A finger drive in a prosthetic hand needs its worm, 1,000 a year. It sits on a 3 mm motor shaft with a flat 1.25 mm from the axis and meshes with a 25-tooth bronze wheel, cut right-hand, of module 0.7 and 20 degree pressure angle, 12.75 mm from axis to axis. The wheel's teeth leave gaps of 0.84 mm at the pitch circle. The worm turns in a 9.5 mm bore between two bronze thrust faces, 4.6 mm in diameter and 7.65 mm apart. The motor gives up to 0.128 N m, and turns at up to 400 rpm unloaded. With the motor off the worm must hold the finger, with up to 1070 N of thrust one way and 448 N the other, in grease with a friction of about 0.1.

Holding without power decides the thread. The centre distance leaves a pitch diameter of 8 mm, and one start of module 0.7 on that gives a lead angle of 5 degrees. Such a worm locks while friction stays above about 0.08, so grease at 0.1 leaves a small margin.

The thread is only 0.7 mm thick at the pitch line, to enter the narrow gaps between the bronze teeth. Hardened steel can afford that, so I use 420 stainless: turned with its thread, broached, hardened, then polished to spare the bronze.

The outside is 9.2 mm, 0.15 mm clear of the bore all round. The root is 6.25 mm, which leaves 1.6 mm of wall over the shaft. A D-shaped bore takes the torque on the shaft's flat without a pin or key. At 7.55 mm long, the worm has 0.1 mm of end play between its thrust faces.

CAD program (FreeCAD, mm):

```python
"""Worm. Axis z, one right-hand start."""

import math
import FreeCAD as App
import Part
from FreeCAD import Vector

MODULE = 0.7
WORM_PITCH_D = 8
BACKLASH = 0.09
PRESSURE = 20
LEAD = math.pi * MODULE
WORM_D, WORM_ROOT_D, WORM_REAR, WORM_FRONT = 9.2, WORM_PITCH_D - 2.5 * MODULE, -4.05, 3.5  # its tips are topped by 0.1
THICKER = 0.35
SHAFT_D = 3
SHAFT_FLAT = 1.25
WORM_GROOVE = LEAD / 2 - 2.5 * MODULE * math.tan(math.radians(PRESSURE)) + THICKER + BACKLASH / 2  # at the root


slope, root, out = math.tan(math.radians(PRESSURE)), WORM_ROOT_D / 2, WORM_D / 2 + 0.1
wide = WORM_GROOVE / 2 + (out - root) * slope
profile = Part.makePolygon([
    Vector(root, 0, -WORM_GROOVE / 2),
    Vector(out, 0, -wide),
    Vector(out, 0, wide),
    Vector(root, 0, WORM_GROOVE / 2),
    Vector(root, 0, -WORM_GROOVE / 2),
])
sweep = Part.BRepOffsetAPI.MakePipeShell(Part.makeLongHelix(LEAD, 6 * LEAD, root, 0))
sweep.setBiNormalMode(Vector(0, 0, 1))
sweep.add(profile)
sweep.build()
sweep.makeSolid()
groove = sweep.shape().translated(Vector(0, 0, -3 * LEAD))

piece = Part.makeCylinder(WORM_D / 2, WORM_FRONT - WORM_REAR, Vector(0, 0, WORM_REAR))
piece.rotate(Vector(0, 0, 0), Vector(0, 0, 1), 45)
piece = piece.cut(groove)

shaft = Part.makeCylinder(SHAFT_D / 2, 18, Vector(0, 0, -9))
shaft = shaft.cut(Part.makeBox(SHAFT_D, 2 * SHAFT_D, 18, Vector(SHAFT_FLAT, -SHAFT_D, -9)))
piece = piece.cut(shaft)

result = piece
Part.show(result)
```
